Design the bottom closure of a prosthetic leg's shock cylinder. From the cylinder's lower end upward, its bore has an M34 x 1.5 thread, 7.5 mm deep. A compression spring of 16 mm outside and 10.8 mm inside diameter stands on the closure with its foot 6 mm above that end, and presses with 86 N at rest and 258 N at full travel. The piston rod then comes down to 7 mm above the end. The cylinder must breathe as the piston moves, through an 8 mm stick-on membrane inside the spring, while rain stays out. The closure has to come out for service, and nothing may stand below the cylinder's end. We need 1,500 a year.

A round threaded disc is a turning job, in aluminium 6061-T6. It is 6 mm thick, which puts the spring's foot where it belongs and leaves 1 mm under the rod at full travel. The load hardly matters: 258 N over the thread's surface, π × 34 × 4 mm between the chamfers, is 0.6 MPa.

Since nothing may project, two blind holes of 4 mm take a pin spanner from below. They sit on a 12 mm radius and are 4 mm deep, so 2 mm of floor keeps them closed to the inside. A 2 mm hole through the centre lets the air pass, and the flat top round it gives the membrane its seat within the spring. Both rims have 1 mm chamfers that lead the thread in. The disc has no shoulder to tighten against, so it is screwed in flush with the cylinder's end, and low-strength locking compound all round the thread holds it there, keeps rain out and still lets the spanner undo it. One turn too many would lift it 1.5 mm, more than the 1 mm left under the rod.

The part in build123d (millimetres):

```python
"""Shock plug."""

import math
from build123d import *

PLUG, PLUG_HOLES, VENT = (34, 1.5, 6), (4, 12, 4), (2, 8, 0.2)  # thread, pitch, length; pin spanner holes: diameter, radius, depth; the hole, its membrane's diameter and thickness
DOWN = (0, 0, -1)


def sin(degrees):
    return math.sin(math.radians(degrees))


def cos(degrees):
    return math.cos(math.radians(degrees))


def around(radius, count, start=0):
    return [(radius * cos(start + k * 360 / count), radius * sin(start + k * 360 / count)) for k in range(count)]


def turned(*profile):
    """The solid of a profile of (radius, z) about Z."""
    with BuildPart() as part:
        with BuildSketch(Plane.XZ):
            Polygon(*profile, align=None)
        revolve(axis=Axis.Z)
    return part.part


def drill(places, out, d, depth, sink=0):
    """Holes that open toward out; sink is the diameter of a 90 degree countersink."""
    mouth = [(sink / 2, 0), (d / 2, (d - sink) / 2)] if sink else [(d / 2, 0)]
    tool = turned((0, 0), *mouth, (d / 2, -depth), (0, -depth))
    with Locations(*[Plane(place, z_dir=out) for place in places]):
        add(tool, mode=Mode.SUBTRACT)


r, length = PLUG[0] / 2, PLUG[2]
with BuildPart() as part:
    add(turned((0, 0), (r - 1, 0), (r, 1), (r, length - 1), (r - 1, length), (0, length)))
    drill([(x, y, 0) for x, y in around(PLUG_HOLES[1], 2)], DOWN, PLUG_HOLES[0], PLUG_HOLES[2])
    drill([(0, 0, 0)], DOWN, VENT[0], length)

result = part.part
```
